- Link between shoulder and elbow of a welding robot. Datum: the shoulder axis at its reducer's output face; "outward" is away from that reducer.
- Shoulder reducer: output 134 across, twelve M10 threads on a 104 circle.
- Elbow reducer: axis parallel, 600 mm along the arm, output face 48 inward; output 98 across, nine M8 threads on a 74 circle. Screws can come only from outside.
- Both reducers are greased through their outputs.
- Two cable bundles, 17 and 12.6 thick, run side by side from hub to hub, shielded from spatter, and are tied near both ends.
- Elbow buffers, 52 × 28 with the 28 along the arm, strike the flanks with their middles 97 mm short of the elbow axis on one side and 114 on the other, where the flanks must stand 54 from the centreline.
- Shoulder stops, polyurethane bushes 48 across, strike the flanks about 230 mm from the shoulder axis on one side and 350 on the other, where the flanks stand about 64 and 61 from the centreline.
- The elbow hub carries a zeroing block on each side, on two M6 screws 18 apart; one flank takes a name plate, 60 × 32.
- Peak torque is 1,450 N m at the shoulder and 610 at the elbow. The shoulder drive carries this link, so mass counts.
- 1,500 a year.

Low mass and a shielded cable way both call for a hollow link, so it is sand cast in A356 around a core, with 8 mm walls, then heat-treated and machined.

Near the elbow the box is 108 wide and about 95 deep. Less its bevels, its section modulus is about 80,000 mm³, and the full shoulder peak gives 18 MPa there.

Each hub has a 3 mm deep pilot for its reducer. The screws pass through 48 and 62 mm of hub, with washers under their heads. At the shoulder each of the twelve has to hold 1,450 / 0.052 / 12 = 2.3 kN by friction. A closed chamber in each hub, with an O-ring seat and a nipple thread, brings grease to the output.

The cables enter and leave through 42 mm wide notches, and a 26 mm slot between them gives access. Together these openings leave about 300 mm of the cable way open to spatter, so the box alone does not shield the cables: both bundles wear spatter-proof sleeves of aramid welding cloth from hub to hub. With 1 mm of cloth all round, the bundles are 19 and 14.6 thick, together 33.6, and still pass side by side through the notches. Leaving bridges between the three openings keeps the box closed there. Pads for the tie straps have ribs 12 wide behind them for the threads.

The part in CadQuery (millimetres):

```python
"""Lower arm, along +Z from the shoulder; the origin is on the shoulder axis, 133 inward of its reducer's output face, and outward is -Y."""

from math import atan2, radians, tan
import cadquery as cq

ARM_LENGTH = 600
DRAFT, STOCK, LEAD_IN = 1.2, 3, 0.5
PITCH = {3: 0.5, 4: 0.7, 5: 0.8, 6: 1, 8: 1.25, 10: 1.5, 12: 1.75, 16: 2}
CLEARANCE = {3: 3.4, 4: 4.5, 5: 5.5, 6: 6.6, 8: 9, 10: 11, 12: 13.5, 16: 18}
MILLED_PLAY = 0.08
ZERO_SLOT = 4
GLAND = 1.6
CARRIER_RINGS = {"J1": 104, "J2": 90, "J3": 62}
WASHERS = {4: (4.3, 9, 0.8), 5: (5.3, 10, 1), 8: (8.4, 16, 1.6), 10: (10.5, 20, 2)}
RV2 = dict(carrier=134, out_pcd=104, out_screws=12, out_m=10)
RV3 = dict(carrier=98, out_pcd=74, out_screws=9, out_m=8)
CARRIER_RECESS = 3
ARM_ROWS = [(0, 85, -133, -238), (100, 69, -132, -230), (200, 65, -128, -222), (300, 63, -121, -213), (400, 59, -109, -204), (500, 54, -93, -195), (600, 63, -85, -186)]
ARM_BEVEL, ARM_WALL, ARM_RIB = (30, 22), 8, dict(width=12, depth=18)
HUB2, HUB3 = dict(radius=88, inner=-130, outer=-195), dict(radius=66, inner=-82, outer=-158)
ARM_SLOT, ARM_NOTCHES, ARM_NOTCH, ARM_STRAPS = (243, 368, 26), (172, 430), 42, (142, 462)
LABEL = (60, 32)
ARM_LABEL = (-64.5, -160, 285)
Z = cq.Vector(0, 0, 1)


def outline(points, inset=0):
    """A wire through corners (x, y, radius), anticlockwise, with its sides moved in by inset."""
    spots, ends, edges = [cq.Vector(p[0], p[1], 0) for p in points], [], []
    for k, (spot, point) in enumerate(zip(spots, points)):
        a, b = (spot - spots[k - 1]).normalized(), (spots[(k + 1) % len(spots)] - spot).normalized()
        turn = atan2(a.cross(b).z, a.dot(b))
        spot = spot + Z.cross(a + b) * (inset / (1 + a.dot(b)))
        radius = point[2] and max(point[2] - (inset if turn > 0 else -inset), 1)
        leg = radius * tan(abs(turn) / 2)
        ends.append((spot - a * leg, spot + b * leg, a if radius else None))
    for k, (start, end, way) in enumerate(ends):
        edges.append(cq.Edge.makeLine(ends[k - 1][1], start))
        if way is not None:
            edges.append(cq.Edge.makeTangentArc(start, way, end))
    return cq.Wire.assembleEdges(edges)


def crowned(wire, reach=300):
    """A cutter that leaves draft: a profile in the YZ plane, swept to both sides while it leans into the casting."""
    face = cq.Face.makeFromWires(wire.moved(cq.Plane.named("YZ").location))
    slope = reach * tan(radians(DRAFT))
    return [cq.Solid.extrudeLinear(face, cq.Vector(side * reach, slope, 0)) for side in (1, -1)]


def tapped(on, m, depth, at):
    """Threads, with the pilot holes under them."""
    r, foot = round(m - PITCH[m] + 0.01, 1) / 2, depth + 2.5 * PITCH[m]
    hole = (
        cq.Workplane("XZ")
        .polyline([(0, -foot - r * tan(radians(20))), (r, -foot), (r, -depth), (m / 2, -depth), (m / 2, 0.01), (0, 0.01)])
        .close()
        .revolve(360, (0, 0, 0), (0, 1, 0))
        .val()
    )
    return cq.Workplane(on).pushPoints(at).eachpoint(lambda loc: hole.moved(loc), True)


def arm_outer_face(z):
    return ARM_ROWS[0][3] + (ARM_ROWS[-1][3] - ARM_ROWS[0][3]) * z / ARM_LENGTH


def arm_hub_cuts(joint, hub, unit, z, grip):
    pilot = (unit["carrier"] + MILLED_PLAY * (unit["carrier"] > 100)) / 2
    ring = CARRIER_RINGS[joint] / 2
    head = WASHERS[unit["out_m"]][1]  # in aluminium the screws bear on washers
    circle = (unit["out_pcd"] / 2, 180 / unit["out_screws"], 360, unit["out_screws"])
    inner = cq.Workplane("XZ", origin=(0, hub["inner"], z))
    outer = cq.Workplane("XZ", origin=(0, hub["outer"] + 18, z))

    # hub face, carrier pilot with its lead-in, and O-ring seat
    seats = (
        cq.Workplane("XY", origin=(0, hub["inner"], z))
        .polyline([
            (0, STOCK + 4), (hub["radius"] + 17, STOCK + 4), (hub["radius"] + 17, 0),
            (pilot + LEAD_IN, 0), (pilot, -LEAD_IN), (pilot, -CARRIER_RECESS),
            (ring, -CARRIER_RECESS), (ring, -CARRIER_RECESS - GLAND), (0, -CARRIER_RECESS - GLAND),
        ])
        .close()
        .revolve(360, (0, 0, 0), (0, 1, 0))
    )
    # carrier screw seats and holes
    screw_seats = (
        inner.workplane(offset=CARRIER_RECESS + grip)
        .polarArray(*circle)
        .circle(head / 2 + 1)
        .extrude(hub["inner"] - hub["outer"] - grip + 6.01)
    )
    screw_holes = inner.polarArray(*circle).circle(CLEARANCE[unit["out_m"]] / 2).extrude(CARRIER_RECESS + grip + 1)
    zero_slot = inner.center(hub["radius"] - 3, 0).slot2D(14, ZERO_SLOT).extrude(3)
    # grease nipple seat and thread
    nipple_seat = outer.circle(9).extrude(19.01)
    nipple_thread = outer.circle(3).extrude(-10)
    return [seats, screw_seats, screw_holes, zero_slot, nipple_seat, nipple_thread]


STRAP_PADS = [(round(arm_outer_face(z)) + 3, z) for z in ARM_STRAPS]
STRAP_SCREWS, ZEROING_SCREWS = [(-28, 0), (28, 0)], [(-9, 0), (9, 0)]
HUBS = ((HUB2, 0), (HUB3, ARM_LENGTH))


def hub_plane(y, z):
    """A workplane on a hub's axis that looks outward."""
    return cq.Workplane(cq.Plane((0, y, z), (0, 0, 1), (0, -1, 0)))


def arm_body(wall=0):
    lean, (across, deep) = tan(radians(DRAFT)), ARM_BEVEL
    sections = []
    for z, half, inner, outer in ARM_ROWS:
        side = [(half - across, outer + (half - across) * lean, 10), (half, outer + deep, 10), (half, inner - half * lean, 11)]
        points = [(0, outer, 0), *side, (0, inner, 0), *[(-x, y, r) for x, y, r in side[::-1]]]
        sections.append(outline(points, wall).moved(cq.Location(cq.Vector(0, 0, z))))
    return cq.Workplane(obj=cq.Solid.makeLoft(sections))


def arm_scoops(wall=0):
    """The ramps from the outer face down to both hubs."""
    low_y, high_y = HUB2["outer"], HUB3["outer"]
    low = [(low_y, -120, 0), (low_y, 42, 70), (low_y - 60, 170, 0), (low_y - 60, -120, 0)]
    high = [(high_y, ARM_LENGTH + 120, 0), (high_y - 60, ARM_LENGTH + 120, 0), (high_y - 60, ARM_LENGTH - 160, 0), (high_y, ARM_LENGTH - 42, 60)]
    return cq.Workplane("XY").newObject([cutter for points in (low, high) for cutter in crowned(outline(points, -wall))])


def lower_arm_casting():
    casting = arm_body()
    for hub, z in HUBS:
        boss = (
            hub_plane(hub["inner"] + STOCK, z)
            .circle(hub["radius"])
            .extrude(hub["inner"] + STOCK - hub["outer"] + 1)
            .faces("<Y").edges().fillet(12)
        )
        casting = casting.union(boss)
    label = (
        cq.Workplane(cq.Plane(ARM_LABEL, (0, 1, 0), (-1, 0, 0)))
        .workplane(offset=-4)
        .placeSketch(cq.Sketch().rect(LABEL[0] + 4, LABEL[1] + 4).vertices().fillet(4))
        .extrude(4, taper=5)
        .faces("<X").edges().fillet(1)
    )
    return casting.cut(arm_scoops()).union(label)


def arm_openings():
    """The two mouths and the middle slot of the cable tunnel, where sleeves keep spatter off the cables: ends and width, and the depth of its floor."""
    r = ARM_NOTCH / 2
    return [((60 - r, ARM_NOTCHES[0], ARM_NOTCH), -HUB2["outer"] + 1),
            (ARM_SLOT, 180),
            ((ARM_NOTCHES[1], ARM_LENGTH - 60 + r, ARM_NOTCH), -HUB3["outer"] + 1)]


def opening(size, start, end):
    low, high, width = size
    return cq.Workplane("XZ", origin=(0, -start, (low + high) / 2)).slot2D(high - low, width, 90).extrude(end - start)


def lower_arm_room():
    room = arm_body(ARM_WALL).cut(arm_scoops(ARM_WALL))
    for size, floor in arm_openings()[::2]:
        room = room.union(opening(size, floor - 12, floor + 2))
    for hub, z in HUBS:
        room = room.cut(hub_plane(0, z).circle(hub["radius"] - 4).extrude(300))
    for y, z in STRAP_PADS:  # ribs behind the straps
        rib = cq.Workplane("XZ", origin=(0, y + ARM_RIB["depth"], z)).rect(200, ARM_RIB["width"]).extrude(ARM_RIB["depth"] + 10)
        room = room.cut(rib)
    for size, floor in arm_openings():
        room = room.union(opening(size, floor, 240))
    return room


def hub_room(hub, z, r):
    """The grease chamber in a hub."""
    return (
        cq.Workplane("XY", origin=(0, 0, z))
        .polyline([(0, hub["outer"] + 25), (r - 0.7, hub["outer"] + 25), (r, hub["inner"] + 6), (0, hub["inner"] + 6)])
        .close()
        .revolve(360, (0, 0, 0), (0, 1, 0))
        .faces("<Y").edges().fillet(3)
    )


# drain holes
cuts = [
    cq.Workplane("XZ", origin=(0, y + 2, z)).pushPoints([(-15, 0), (15, 0)]).circle(3.3).extrude(ARM_WALL + 6)
    for y, z in ((-132, 112), (-95, 488))
]

cuts += arm_hub_cuts("J2", HUB2, RV2, 0, 48)
cuts += arm_hub_cuts("J3", HUB3, RV3, ARM_LENGTH, 62)

# strap pads and their threads
for y, z in STRAP_PADS:
    cuts.append(cq.Workplane("XZ", origin=(0, y, z)).rect(84, 18).extrude(5).edges("|Y").fillet(6.5))
    cuts.append(tapped(cq.Plane((0, y, z), (1, 0, 0), (0, -1, 0)), 5, 11, STRAP_SCREWS))

# zeroing block flats and their threads
flat = HUB3["radius"] - 2
for side in (1, -1):
    cuts.append(
        cq.Workplane("XZ", origin=(side * (flat + 10.3), -76, ARM_LENGTH))
        .rect(20.6, 54)
        .extrude(72.5)
        .edges("|Y")
        .fillet(10.2)
    )
    cuts.append(tapped(cq.Plane((side * flat, -124, ARM_LENGTH), (0, 1, 0), (side, 0, 0)), 6, 12, ZEROING_SCREWS))

arm = (
    lower_arm_casting()
    .cut(lower_arm_room())
    .cut(hub_room(HUB2, 0, 41))
    .cut(hub_room(HUB3, ARM_LENGTH, 27))
)
for cut in cuts:
    arm = arm.cut(cut, clean=False)

result = arm
```
